- Purpose: the soft bearing between three or more fingers and the hard ABS handle of a pair of shears.
- Datum: the shears' pivot; x toward the tips, z = 0 at the middle of the 10 mm thick handle.
- Handle's loop: a rib 4.6 mm high runs all round at mid-thickness, and beyond it the loop steps back to both faces.
- Handle's shoulder, toward the blades: set back 1.5 mm on its side and both faces, for the forefinger.
- Two 2 mm holes at (-71, 0.8), one from each face, lead down to the steel tang at z = 1 and z = -1. They must be closed.
- Clear hole for the fingers: at least 55 mm long and 15 mm high through the middle. Fingers enter at a slant.
- Up to 150 N of squeeze; damp hands. It must not roll or pull out.
- 200,000 a year.

A separate ring could roll out under a slanting squeeze, so this is TPE, of a grade that bonds to ABS, injection moulded straight into the handle. It also wraps the rib from both faces, so the grip does not rest on the bond alone.

Over the rib it is 2 mm thick at mid-height. The hole there is 64 mm long and about 19 mm high through the middle. It flares to about 74 x 33 mm at each face, which gives slanting fingers a rounded surface instead of an edge. The price is a thinner skin over the rib's shoulder, down to about 0.9 mm, and a 0.8 mm land at the face.

The same shot spreads over the shoulder as a 1.5 mm layer, so ring and forefinger rest are one piece. It also runs into the two small holes and seals the tang from damp.

The model, in CadQuery:

```python
"""Finger liner."""

import math
import cadquery as cq

SHEET = 2
GRIP = 10
DRAFT = 1.5
CROWN = 0.33  # how much of their sweep the sides have made, halfway to the face
FLARE = [(0, 0), (0.15, 0.025), (0.35, 0.12), (0.65, 0.42), (1, 1)]  # the openings are round at the waist: share of the height, share of the sweep
FINGER_OUTLINE = [
    (-28, 0.5, -28.5, 1), (-44, -2, -44, -1), (-60, -4, -60, -3), (-80, -5.5, -80, -4), (-99, -6, -99, -3.5),
    (-114, -4.5, -113, -1), (-124, 4.5, -121.5, 5), (-125, 17, -123.5, 16.5), (-112.5, 29, -111.5, 28), (-96, 34.5, -95.5, 33),
    (-78, 35.5, -78, 34), (-60, 30, -60.5, 28.5), (-47, 22, -47.5, 21), (-34, 15.5, -34.5, 14.5), (-13.5, 12, -14.5, 11)]
FINGER_LOOP = [
    (-56.5, 11.5, -47.5, 12), (-59, 17.5, -51.5, 20.5), (-68, 23, -64, 29), (-85, 26.5, -84, 33), (-103, 24, -103, 30),
    (-116.5, 19, -118, 22), (-120.5, 13, -123, 13.5), (-118.5, 6.5, -119.5, 4), (-111.5, 5, -110, 0),
    (-99, 7, -98, -1), (-86, 7.5, -84, -1.5), (-73, 6.5, -70, -1), (-62.5, 5.5, -58, 0), (-57.5, 7, -50.5, 4)]
LIP = 0.8  # the liner's land on the face
LINER, RIB = 2, 4.6  # the liner at the waist, and the handle's rib that it wraps
FINGER_PINS = (-71, 0.8)
PIN_D = 2
REST_EDGE = [(-59, 1), (-48.5, 4), (-43.5, 8), (-35.5, 18.5)]  # the soft rest for the forefinger, on the shoulder
REST_END = [(-56, 33), (-61.5, 23)]
REST_SKIN, REST_FACING = 1.5, 57  # its thickness, and the way that the shoulder faces


def between(rows, share=0.0, more=0.0):
    """Points a share of the way from each row's first point to its second, and so many mm further."""
    pairs = [(cq.Vector(*row[:2]), cq.Vector(*row[2:])) for row in rows]
    return [a + (b - a) * share + (b - a).normalized() * more for a, b in pairs]


def lofted(levels, ring=True, ruled=False):
    """A body through outlines (z, points) above its middle, and the same below."""
    wires = []
    for z, points in levels:
        points = [p + cq.Vector(0, 0, z) for p in points]
        edges = [cq.Edge.makeSpline(points, periodic=ring)]
        if not ring:
            edges.append(cq.Edge.makeLine(points[-1], points[0]))
        wires.append(cq.Wire.assembleEdges(edges))
    half = cq.Workplane(obj=cq.Solid.makeLoft(wires, ruled))
    return half.mirror("XY", (0, 0, 0), union=True)


def crowned(outline, thickness=GRIP):
    """A handle with flat faces and crowned sides."""
    return lofted([(0, between(outline)), (thickness / 4, between(outline, CROWN)), (thickness / 2, between(outline, 1))], ring=False)


def opening(loop):
    """The hole of a loop, which flares to both faces."""
    return lofted([(height * GRIP / 2, between(loop, sweep, -sweep * LIP)) for height, sweep in FLARE])


def seat(loop):
    """The handle's room for a liner, with a rib all round its waist."""
    lean = (GRIP - RIB) / 2 * math.tan(math.radians(DRAFT))
    return lofted([(0, between(loop, 0, LINER)), (RIB / 2 - 0.5, between(loop, 0.1, 0.9 * LINER)),
                   (RIB / 2, between(loop, 1, -lean)), (GRIP / 2, between(loop, 1))], ruled=True)


def rest():
    """The room for the soft layer round the finger handle's shoulder."""
    facing = math.radians(REST_FACING)
    core = crowned(FINGER_OUTLINE, GRIP - 2 * REST_SKIN).translate(
        (-REST_SKIN * math.cos(facing), -REST_SKIN * math.sin(facing), 0))
    return (
        cq.Workplane("XY")
        .spline(REST_EDGE)
        .lineTo(*REST_END[0])
        .lineTo(*REST_END[1])
        .close()
        .extrude(GRIP, both=True)
        .cut(core)
    )


def pins(at):
    """The holes of the mould's support pins, down to each face of the tang."""
    return (
        cq.Workplane("XY", origin=(*at, SHEET / 2))
        .circle(PIN_D / 2)
        .extrude(RIB / 2)
        .mirror("XY", (0, 0, 0), union=True)
    )


result = (
    rest()
    .intersect(crowned(FINGER_OUTLINE))
    .union(seat(FINGER_LOOP))
    .union(pins(FINGER_PINS))
    .cut(opening(FINGER_LOOP))
)
```
